The head of a small table turns on a fixed post. This part is the head's lower bearing, and the rest of the head stands on it. Datum: the post's axis and this part's upper face; the hinge side is −y.

1. The post is 21.7 mm thick with a 1.5 mm radius at its root, where a flat shoulder 64 across carries this part.
2. Four spindles stand on the upper face at x ±50, y ±41, each with a tenon 9.9 thick and 12 long, to be glued.
3. A loose collar, 76 across, is pressed down on the upper face with up to 930 N.
4. Tipped upright, the table top comes to rest against this part at y −62. Its two battens then pass at x ±63.
5. A lean on the table pushes the post sideways in its bearing with 450 N.

One per table, 300 a year, used in heated rooms.

A 124 mm square of mahogany puts its edge at y −62, where the tipped top needs its stop, and leaves 1 mm to each batten.

It is 16 mm thick. The tenon holes are 13 mm deep, 1 mm more than the tenons so that the shoulders seat, and 3 mm of wood stays below them. The holes are 10 mm wide, which leaves 0.1 mm for glue.

The 22 mm bore runs with 0.3 mm of play. Its lower mouth is rounded to 2 mm to clear the radius at the post's root; otherwise the plate would ride on that radius and not on the shoulder. About 13 mm of bore bears on the post, so 450 N is a mean pressure of 1.6 MPa.

The piece is bored and routed from a planed board, then turned over to ease the other edges.

The part in FreeCAD (millimetres):

```python
"""Lower plate.

The origin is on the post's axis in the lower face; the brief's datum, the upper face, is at z = plate_t.
"""

import FreeCAD as App
import Part
from FreeCAD import Vector

plate_w, plate_t, plate_edge = 124, 16, 1
mouth_r = 1
post_mouth = 2
spindle_pitch = (100, 82)
tenon_hole = 10
tenon_depth = 13
bore_d = 22


def circles(face):
    return [e for e in face.Edges if isinstance(e.Curve, Part.Circle)]


plate = Part.makeBox(plate_w, plate_w, plate_t, Vector(-plate_w / 2, -plate_w / 2, 0))
plate = plate.makeFillet(plate_edge, plate.Edges)

holes = [Part.makeCylinder(bore_d / 2, plate_t + 2, Vector(0, 0, -1))]
for x in (-spindle_pitch[0] / 2, spindle_pitch[0] / 2):
    for y in (-spindle_pitch[1] / 2, spindle_pitch[1] / 2):
        holes.append(
            Part.makeCylinder(tenon_hole / 2, tenon_depth + 1, Vector(x, y, plate_t - tenon_depth))
        )
plate = plate.cut(holes)

top = max(plate.Faces, key=lambda f: f.CenterOfMass.z)
plate = plate.makeFillet(mouth_r, circles(top))
bottom = min(plate.Faces, key=lambda f: f.CenterOfMass.z)
plate = plate.makeFillet(post_mouth, circles(bottom))

result = plate
Part.show(result)
```
